A guide rod hangs under an aluminium tooling plate on an M4 stud, and this nut pulls it up tight from the tooling side.

It sits in a round seat 8.2 mm in diameter and 6.3 mm deep, with a 4.2 mm hole in the floor. Measured from that floor, the stud stands 4.8 mm high and has a 0.5 mm chamfer at its tip. The user's tooling lies flat across the seat's mouth, so nothing may project.

Tightening torque is 2.5 N m, which clamps with about 3.1 kN. There is no room for a tool around the nut, only above it. Thread locker goes on at assembly, and a repair bench must be able to undo it again. Indoor machines, some humidity. 20,000 a year.

No spanner fits round an 8 mm nut in an 8.2 mm seat, so the drive has to be in its top: a slot 1.4 mm wide and 1.2 mm deep, right across. A forked driver straddles the stud.

At this size and number it is cold headed in C10C, with a dimple formed in each end, then slotted, drilled, tapped and zinc plated.

The height is 5.5 mm, which leaves the top 0.8 mm below the plate's face. The dimples become countersinks: a small one below to start the stud, and one 5.6 mm wide on top. Between them and the stud's chamfer about 4 mm of full thread is engaged. The clamp shears it with roughly 3,100 / (π · 4 · 4) = 62 MPa, which soft steel takes.

The underside bears on π/4 · (7.4² − 4.6²) = 26 mm² of aluminium: 118 MPa, so it needs no washer.

CAD program (CadQuery, mm):

```python
"""Slotted nut."""

import cadquery as cq

LEAD_IN = 0.3
STUD_D = 4
SLOTTED_NUT_D = 8
SLOTTED_NUT_H = 5.5
NUT_SLOT_W = 1.4
NUT_SLOT_DEPTH = 1.2
NUT_MOUTH_D = 5.6


def slotted_nut_outline(bore):
    """Half section of the slotted nut, with a bore of that diameter between its two countersinks."""
    inside, outside, lower, upper, top = bore / 2, SLOTTED_NUT_D / 2, STUD_D / 2 + LEAD_IN, NUT_MOUTH_D / 2, SLOTTED_NUT_H
    return [(inside, lower - inside), (lower, 0), (outside - LEAD_IN, 0), (outside, LEAD_IN),
            (outside, top - LEAD_IN), (outside - LEAD_IN, top), (upper, top), (inside, top - upper + inside)]


nut = (
    cq.Workplane("XZ")
    .polyline(slotted_nut_outline(STUD_D))
    .close()
    .revolve(360, (0, 0, 0), (0, 1, 0))
    .faces(">Z")
    .workplane(origin=(0, 0, 0))
    .rect(2 * SLOTTED_NUT_D, NUT_SLOT_W)
    .cutBlind(-NUT_SLOT_DEPTH)
)

result = nut
```
